- What it does: covers the front right corner of a drone's frame from above and holds a satellite antenna with a free view of the sky.
- Datum: where the cross beam's axis meets the arm's; x outboard, y rearwards, z up, mm.
- Cross beam: 60 square, comes in along x from inboard and ends at x -37.
- Side beam: 22 wide at x -24, leaves rearwards from y 30, top at z 30.
- Hinge block: leaves outboard and forward at 36 degrees, top at z 33, with a rail up to z 38. M4 threads in its top at (44, -15) and (27, -37).
- Lower cover: meets this one at z -35.5.
- Tank: its front is at y 37, but outboard of x -20 and below z 100 it is notched back to y 70. It is weighed, so nothing may touch it.
- Antenna: 70 g, 66 across, base at z 104, M3 screws from below at (-6, -13) and (-6, -35), cable between them.
- Antenna leads: two, 3 mm thick, come in from inboard over the cross beam at y 0, z 47 and 51. One is this antenna's; the other goes on down through the lower cover to a rod antenna.
- Sun, pesticide, daily hosing. 3,000 a year.

A cover that lives in sun and spray suits ASA, moulded 2.5 mm thick. I shape it so that the mould opens straight up and down: all walls lean in toward the top, and every opening for a beam or the hinge block runs down to the rim and widens on the way. No slides are needed.

The body rises as a tower, and on it a round post, 46 mm across at its foot, lifts the antenna to z 104. Three outside ribs steady the post. Its top has two 3.4 mm screw holes and an 8 mm hole for the cable.

A stepped band wraps the front and runs out over the hinge block. There two sunk wells end in a 2.5 mm floor that lies on the block's top, so the M4 screws clamp it against metal and their heads don't stand out.

The openings clear the tops of the beams and the block by about half a millimetre. The tower's rear wall ends at y 34.5, which leaves at least 2.5 mm to the tank.

The model, in FreeCAD:

```python
"""Right upper shoulder."""

import math

import FreeCAD as App
import Part
from FreeCAD import Vector

ARM_ANGLE = 36  # from the cross beams
ELBOW_X = 180
FRONT_Z = 576
BLOCK_LENGTH = 82
BEAM = 60
SIDE_X = 156
SIDE_TOP = FRONT_Z + BEAM / 2
BLOCK = 66
FORK_OUTSIDE = 76
RAIL_INSIDE = 21.5
SHELL_SCREWS = [(-38, 14), (-38, -14)]
SHELL_WALL = 2.5
ANTENNA_AT = (-6, -24)
ANTENNA_Z = 104
BAND_TOP = 44
BAND_LEDGE = 19
BAND_FOOT = -38
SHOULDER_SEAM = BAND_FOOT + SHELL_WALL  # the shells meet along the band's lower edge
Z = Vector(0, 0, 1)


def polar(r, degrees):
    return r * math.cos(math.radians(degrees)), r * math.sin(math.radians(degrees))


def slope(degrees):
    return math.tan(math.radians(degrees))


def span(x0, x1, y0, y1, r=0):
    return [(x1, y1, r), (x0, y1, r), (x0, y0, r), (x1, y0, r)]


def placed(points, at, degrees):
    """The points turned about the origin, then moved to at."""
    c, s = polar(1, degrees)
    return [(at[0] + p[0] * c - p[1] * s, at[1] + p[0] * s + p[1] * c, *p[2:]) for p in points]


def sketch(points, level=0.0, inset=0.0):
    """The wire through corners (x, y) or (x, y, radius), moved in by inset."""
    if sum(a[0] * b[1] - a[1] * b[0] for a, b in zip(points, points[1:] + points[:1])) < 0:
        points = points[::-1]
    spots, corners, edges = [Vector(p[0], p[1], level) for p in points], [], []
    for i, p in enumerate(points):
        come = (spots[i] - spots[i - 1]).normalize()
        go = (spots[(i + 1) % len(spots)] - spots[i]).normalize()
        turn = math.atan2(come.cross(go).z, come.dot(go))
        tip = spots[i] + (Z.cross(come) + Z.cross(go)) * (inset / (1 + come.dot(go)))
        r = max(p[2] - inset * math.copysign(1, turn), 0.3) if len(p) > 2 and p[2] else 0
        run = r * math.tan(abs(turn) / 2)
        if run > 1e-6:
            middle = tip + (go - come).normalize() * (r / math.cos(turn / 2) - r)
            corners.append((tip - come * run, middle, tip + go * run))
        else:
            corners.append((tip, None, tip))
    for (a, middle, b), following in zip(corners, corners[1:] + corners[:1]):
        if middle is not None:
            edges.append(Part.Arc(a, middle, b).toShape())
        if (following[0] - b).Length > 1e-5:
            edges.append(Part.LineSegment(b, following[0]).toShape())
    return Part.Wire(edges)


def stack(points, levels):
    """A loft of one outline through (level, inset) pairs."""
    return Part.makeLoft([sketch(points, z, inset) for z, inset in levels], True, True)


def drafted(points, z0, z1, draft=1.0):
    """A prism from z0 that narrows toward z1."""
    return stack(points, [(z0, 0), (z1, abs(z1 - z0) * slope(draft))])


def cone(d, z0, z1, draft=0.0, at=(0, 0)):
    base, axis, height = Vector(at[0], at[1], z0), Z * math.copysign(1, z1 - z0), abs(z1 - z0)
    if draft:
        return Part.makeCone(d / 2, d / 2 - height * slope(draft), height, base, axis)
    return Part.makeCylinder(d / 2, height, base, axis)


def posts(d, z0, z1, draft=0.0, at=((0, 0),)):
    """Round bosses or holes, d across at z0."""
    return [cone(d, z0, z1, draft, spot) for spot in at]


PORT_X = SIDE_X - ELBOW_X


def on_arm(*points):
    return placed(points, polar(BLOCK_LENGTH, -ARM_ANGLE), -ARM_ANGLE)


SHOULDER = [(-90, -118, 5), (-48, -118, 10), (-4, -90, 5)]
SHOULDER_BACK = 34.5  # clear of the tank, which is weighed
BAND = [(-48, -120, 2), (-14, -113.5, 4), *on_arm((-15, -54), (-27, 52.5), (-70, 38.5), (-100, 38.5)), (-66, -40), (-66, -106)]
BAND_MOUTH = span(-34, -8, -47, RAIL_INSIDE + 1)
RAIL_MOUTH = span(-34.2, -10, RAIL_INSIDE - 0.8, 56)
SHELL_SPOTS = on_arm(*SHELL_SCREWS)
ANTENNA_SCREWS = [(ANTENNA_AT[0], ANTENNA_AT[1] + y) for y in (-11, 11)]


def upper_notches():
    """For the hinge block, the cross beam, the side beam and the antenna leads; each widens toward the rim."""
    notches = [
        (span(-100, -80, -31, 31), BEAM / 2 + 0.5),
        (span(-30, 8, 13, 31), BEAM / 2 + 0.5),
        (span(PORT_X - 12, PORT_X + 12, 28, 42), SIDE_TOP - FRONT_Z + 0.5),
        (span(-96, -81, -6, 6), 55),
        (span(-100, 8, -31.5, 50), 0),
    ]
    mouths = [
        drafted(on_arm(*outline), top, SHOULDER_SEAM, -2.5)
        for outline, top in ((BAND_MOUTH, BLOCK / 2 + 0.4), (RAIL_MOUTH, FORK_OUTSIDE / 2 + 0.4))
    ]
    return [mouths[0].fuse(mouths[1]), *(drafted(outline, top, SHOULDER_SEAM, -2.5) for outline, top in notches)]


w, seat = SHELL_WALL, BLOCK / 2
outline = SHOULDER + [(-4, SHOULDER_BACK, 4), (-90, SHOULDER_BACK, 4)]


def bodies(wall):
    """The solids that make up the shell's outside, or its inside at a depth of wall."""
    return [
        stack(outline, [(SHOULDER_SEAM, wall), (BAND_LEDGE - 1, 0.7 + wall), (74 - wall * 0.3, 4 + wall), (84 - wall, 10 + wall * 0.6)]),
        stack(span(-52, -14, -94, -54, 3), [(60, 3 + wall), (87 - wall * 0.3, 3.6 + wall), (92 - wall, 6 + wall * 0.6)]),
        stack(BAND, [(SHOULDER_SEAM, wall - 0.3), (BAND_LEDGE - 1 - wall * 0.4, 0.3 + wall), (BAND_LEDGE + 1 - wall * 0.4, 2.3 + wall), (BAND_TOP - 2 - wall * 0.4, 2.9 + wall), (BAND_TOP - wall, 4.6 + wall * 0.6)]),
        cone(46 - 2 * wall, 20, ANTENNA_Z - wall, 1, ANTENNA_AT),
    ]


ribs = [drafted(placed(span(18, 29, -1.1, 1.1), ANTENNA_AT, a), BAND_TOP - 2, ANTENNA_Z - 8, 0.5) for a in (-70, -35, 0)]

shell, *others = bodies(0)
for body in others + ribs:
    shell = shell.fuse(body)
for body in bodies(w):
    shell = shell.cut(body)

shell = shell.fuse(posts(13, BAND_TOP - 1, seat, 2, SHELL_SPOTS))
shell = shell.cut(posts(8.6, BAND_TOP + 1, seat + w, 2, SHELL_SPOTS))
shell = shell.cut(posts(4.5, seat, seat + w, at=SHELL_SPOTS))
shell = shell.cut(upper_notches())
shell = shell.cut(posts(3.4, ANTENNA_Z - w, ANTENNA_Z, at=ANTENNA_SCREWS))
shell = shell.cut(posts(8, ANTENNA_Z - w, ANTENNA_Z, at=[ANTENNA_AT]))

result = shell.removeSplitter()
Part.show(result)
```
